A drone's payload rack hangs from two parallel upright plates that run across the aircraft, 70 mm apart inside. On each side, between 61 and 350 mm from the centreline, the pair needs a member that stops it twisting when the front of the rack touches the ground first: about 115 N m about the plates' length. There the plates share a band 35 mm high that falls outward at 6.5 degrees; within 198 mm of the centreline they reach lower. Along the band's middle each plate has three slots of 58 × 22 mm, centred 165, 232 and 299 mm from the centreline. Four 3 mm leads with their plugs come in through an 18 mm port in the rear plate, 110 mm from the centreline, and must run on outward between the plates. The front plate has the same hole. Spray reaches everything. Make 100 a year.

Two separate plates twist easily; a closed section between them doesn't. Rectangular tube of 70 × 30 × 1.2 mm in 6061-T6 fills the gap exactly and stays inside the 35 mm band. Its 30 mm sides are bonded flat to the plates, round their slots, on about 3,500 mm² each.

For 280 mm of length the twisting stiffness is 26,000 × 96,500 / 280, or about 9 kN m/rad, so 115 N m turns it by 0.7 degrees. The shear stress is 115,000 / (2 × 1,981 × 1.2) = 24 MPa.

The tube is also the cable duct. One 18 mm hole, drilled through both sides 44 mm from the inner end, meets the hole in each plate; the plates bonded round it back the weakened walls. A saw cut at each end, one drilling and anodising finish the part.

CAD program (CadQuery, mm):

```python
"""Yoke tube. Along x from its port, which goes through both sides."""

import cadquery as cq

YOKE_TUBE, YOKE_SPAN = (70, 30, 1.2, 2), (66, 346)  # bonded between the yoke's plates on each side, 9 kN m/rad against pitch: width, height, wall, corner; inner and outer end, from the aircraft's centreline
YOKE_PORT = (110, 18)

YOKE_TUBE_L = YOKE_SPAN[1] - YOKE_SPAN[0]

width, height, wall, corner = YOKE_TUBE
end = cq.Workplane("YZ", origin=(YOKE_SPAN[0] - YOKE_PORT[0], 0, 0))
bore = end.rect(width - 2 * wall, height - 2 * wall).extrude(YOKE_TUBE_L).edges("|X").fillet(corner - wall)
port = cq.Workplane("XZ").circle(YOKE_PORT[1] / 2).extrude(width, both=True)
box = end.rect(width, height).extrude(YOKE_TUBE_L).edges("|X").fillet(corner).cut(bore).cut(port)

result = box
```
